Small pinion that joins the first and second reductions of a servo. z = 0 is where its teeth meet the wheel below; all sizes in mm.

- It spins on a fixed, hardened 2.0 pin at up to 3,300 rpm, in lithium grease.
- It drives a brass wheel of 49 teeth, module 0.3, 20 degrees, shift -0.4, whose axis is 9.15 away and whose teeth span z 0.5 to 2.0.
- It is driven by a brass wheel below, 1.0 thick with a 2.9 bore, which must be fixed to it for 0.044 N m.
- Another gear turns on the same pin from z 2.4 up, at a different speed.
- Yearly need: 100,000.

The wheel and centre distance leave 12 teeth. Unshifted, their root circle would be 2.85 mm, smaller than the 2.9 mm hole the hub has to fill. A shift of +0.4 raises it to 3.09 mm, avoids undercut, and leaves 0.53 mm of steel over the 2.02 mm bore.

Each tooth here meets the load about four times as often as those of the wheel it drives, and the bore runs on a hard pin. So I use 16MnCr5, case-hardened after cutting. It is turned from bar, knurled, reamed and hobbed.

The hub is 1.0 mm long and 2.96 mm over its knurl, 0.06 mm more than the wheel's bore, so hard crests bite into the brass. Its end is chamfered to start straight. The teeth are 2.35 mm long. They cover the mating face with margin and stop 0.05 mm short of the gear above.

CAD program (CadQuery, mm):

```python
"""Pinion 1."""

import math
import cadquery as cq

PINION_1 = (0.3, 12, 0.4)
PRESSURE_ANGLE = 20
BACKLASH = 0.02
HUB_1_D = 2.9
HUB_1_L = 1.0
PINION_1_L = 2.35
BREAK = 0.15
KNURL_PRESS = 0.06  # knurls are drawn as plain cylinders over their crests
GEAR_BORE = 2.02


def tip_d(gear):
    module, teeth, shift = gear
    return module * (teeth + 2 + 2 * shift)


def toothed(gear, backlash=BACKLASH):
    """Involute outline with a tooth on +x."""
    module, teeth, shift = gear
    alpha = math.radians(PRESSURE_ANGLE)
    pitch_r, tip_r = module * teeth / 2, tip_d(gear) / 2
    base_r, root_r = pitch_r * math.cos(alpha), tip_r - 2.25 * module
    thickness = module * (math.pi / 2 + 2 * shift * math.tan(alpha)) - backlash
    radii = [base_r + (tip_r - base_r) * (k / 4) ** 1.5 for k in range(5)]

    def half_angle(r):
        roll = math.acos(min(base_r / r, 1))
        return thickness / (2 * pitch_r) + math.tan(alpha) - alpha - math.tan(roll) + roll

    def polar(r, angle):
        return r * math.cos(angle), r * math.sin(angle)

    step, foot = 2 * math.pi / teeth, half_angle(base_r)
    outline = cq.Workplane("XY").moveTo(*polar(root_r, -foot))
    for middle in (k * step for k in range(teeth)):
        rising = [polar(r, middle - half_angle(r)) for r in radii]
        falling = [polar(r, middle + half_angle(r)) for r in reversed(radii)]
        outline = (
            outline.lineTo(*rising[0])
            .spline(rising[1:], includeCurrent=True)
            .threePointArc(polar(tip_r, middle), falling[0])
            .spline(falling[1:], includeCurrent=True)
            .lineTo(*polar(root_r, middle + foot))
            .threePointArc(polar(root_r, middle + step / 2), polar(root_r, middle + step - foot))
        )
    return outline.close()


gear = PINION_1
face = PINION_1_L
hub_d = HUB_1_D
hub_l = HUB_1_L

d = hub_d + KNURL_PRESS
hub = cq.Workplane("XY").circle(d / 2).extrude(-hub_l).faces("<Z").edges().chamfer(BREAK)

result = (
    toothed(gear)
    .extrude(face)
    .union(hub)
    .faces("<Z")
    .workplane(origin=(0, 0, -hub_l))
    .hole(GEAR_BORE)
)
```
